Spine of a router's vertical slide: it alone keeps the slide's upper and lower plates parallel, 305 mm apart. Quantity: 60 a year.

Datum: centre line, lower end, front face.
- Both plates are 130 mm wide and offer M5 screws at x 0 and ±50, 5 mm behind the front face.
- A fixed nut housing stands 2 mm ahead. Two M6 screw heads, 10 mm across and 6 high, project from it at x ±21, height 147 at mid-stroke. They must stop the slide at ±50 mm, against up to 2,770 N from a ball screw whose axis is 21 mm ahead of the front face.
- Its grease nipple, at x 0 and 15 mm above those heads, ends 9.5 mm behind the front face and must be reached from behind with a 15 mm coupler.
- A home switch in front takes M3 screws at x 37.5 and 47.5, height 92.
- Cable clips on the right edge take M4 at heights 71 and 191.
- A fixed tray lies 17 mm behind the front face, at heights 43 to 55 at mid-stroke.
- A motor box under the upper plate closes the space behind from height 213 up, and travels with the slide.

Parallel ends are the point of this part. I laser cut it overlength from 10 mm S235 and mill both ends in one set-up, 305 mm apart. Ten millimetres also leaves metal round the M5 threads, which go 12 mm deep into the edges.

A window does two jobs. It is 56 mm wide, so the two screw heads fit inside, and 110 mm high: 100 of stroke plus one 10 mm head. Its upper and lower edges are the end stops. Beside it 37 mm of plate remain on each side, and 2,770/(2 × 37 × 10) is about 4 N/mm² of plain tension. The ball screw pulls 26 mm ahead of the plate's mid-thickness. Even if the plate took all that bending alone, it would add 2,770 × 26/(74 × 10²/6), about 58 N/mm², against a yield point of 235.

A 16 mm slot runs up from the window, so the nipple, which stands inside the plate, stays clear with the slide at its lowest. The coupler reaches it from behind with the slide at mid-stroke or higher; at the lowest, the motor box's lower edge is in its way. The switch's M3 holes and the clips' M4 holes are tapped directly. Powder coating follows, with the milled ends masked and all threads plugged, since a coat of about 0.1 mm would spoil both.

The model, in FreeCAD:

```python
"""Back plate. The slide's spine, whose milled ends square the router; its window ends the Z stroke, and the nut is greased through it.

Drawn lying on its rear face: the front face is on z = 10, and y is the height above the lower end plus 279.
"""

import FreeCAD as App
import Part
from FreeCAD import Vector

PLATE = 10  # thickness
PITCH = {3: 0.5, 4: 0.7, 5: 0.8, 6: 1, 8: 1.25}  # metric coarse threads
TAP_DRILL = {3: 2.5, 4: 3.3, 5: 4.2, 6: 5, 8: 6.8}
HEAD = {3: 5.5, 4: 7, 5: 8.5, 6: 10, 8: 13}  # ISO 4762
DRILL_POINT = 0.3  # of the diameter, at 118 degrees
SLIDE_W = 130
Z_RANGE = (-50, 50)
Z_NUT_Z = 426
SLIDE_LOW, SLIDE_TOP = 279, 584  # between the spindle plate and the top plate
SLIDE_SPAN = SLIDE_TOP - SLIDE_LOW
BACK_SCREWS = (-50, 0, 50)
BACK_THREAD = 12
BACK_WINDOW_W = 56
FLANGE_T = 10
HOUSING_W = 56
HOUSING_L = 20
GREASE_WAY = 16
CORD_CLIP_Z = (350, 470)
CORD_CLIP_THREAD = 8
SENSOR, SENSOR_HOLES, SENSOR_GAP = (25, 10, 8), (8, 18), 1.5  # home switches
Z_SENSOR = (HOUSING_W / 2 + SENSOR_GAP, Z_NUT_Z - HOUSING_L / 2 - Z_RANGE[1] + SENSOR[1] / 2)
RIGHT, REAR, UP = Vector(1, 0, 0), Vector(0, 1, 0), Vector(0, 0, 1)


def place(origin, z=UP):
    return App.Placement(Vector(*origin), App.Rotation(UP, z))


def tapped_hole(m, depth):
    """A blind thread under z = 0, drilled three pitches deeper."""
    core, floor = TAP_DRILL[m], depth + 3 * PITCH[m]
    point = DRILL_POINT * core
    thread = Part.makeCylinder(m / 2, depth, Vector(0, 0, -depth))
    drill = Part.makeCylinder(core / 2, floor - depth, Vector(0, 0, -floor))
    tip = Part.makeCone(0, core / 2, point, Vector(0, 0, -floor - point))
    return thread.multiFuse([drill, tip])


Z_SENSOR_SCREWS = [(Z_SENSOR[0] + x, Z_SENSOR[1]) for x in SENSOR_HOLES]
BACK_EDGE_HOLES = [((x, z, PLATE / 2), way) for x in BACK_SCREWS for z, way in ((SLIDE_LOW, -REAR), (SLIDE_TOP, REAR))]
BACK_CLIP_HOLES = [(SLIDE_W / 2, z, PLATE / 2) for z in CORD_CLIP_Z]


def back_blank(span=SLIDE_SPAN):
    nipple = Z_NUT_Z + (HOUSING_L + FLANGE_T) / 2
    blank = Part.makeBox(SLIDE_W, span, PLATE, Vector(-SLIDE_W / 2, (SLIDE_LOW + SLIDE_TOP - span) / 2, 0))

    window_h = Z_RANGE[1] - Z_RANGE[0] + HEAD[6]
    window_y = Z_NUT_Z - sum(Z_RANGE) / 2 - window_h / 2
    window = Part.makeBox(BACK_WINDOW_W, window_h, PLATE, Vector(-BACK_WINDOW_W / 2, window_y, 0))
    corners = [e for e in window.Edges if e.BoundBox.ZLength > PLATE / 2]
    window = window.makeFillet(5, corners)

    way = Part.makeBox(GREASE_WAY, -Z_RANGE[0], PLATE, Vector(-GREASE_WAY / 2, nipple, 0))
    way_end = Part.makeCylinder(GREASE_WAY / 2, PLATE, Vector(0, nipple - Z_RANGE[0], 0))
    return blank.cut(window.multiFuse([way, way_end])).removeSplitter()


hole, clip = tapped_hole(5, BACK_THREAD), tapped_hole(4, CORD_CLIP_THREAD)
holes = [Part.makeCylinder(3 / 2, PLATE, Vector(x, y, 0)) for x, y in Z_SENSOR_SCREWS]
holes += [hole.transformed(place(*h).toMatrix()) for h in BACK_EDGE_HOLES]
holes += [clip.transformed(place(p, RIGHT).toMatrix()) for p in BACK_CLIP_HOLES]

plate = back_blank()
for tool in holes:
    plate = plate.cut(tool)

result = plate.removeSplitter()
Part.show(result)
```
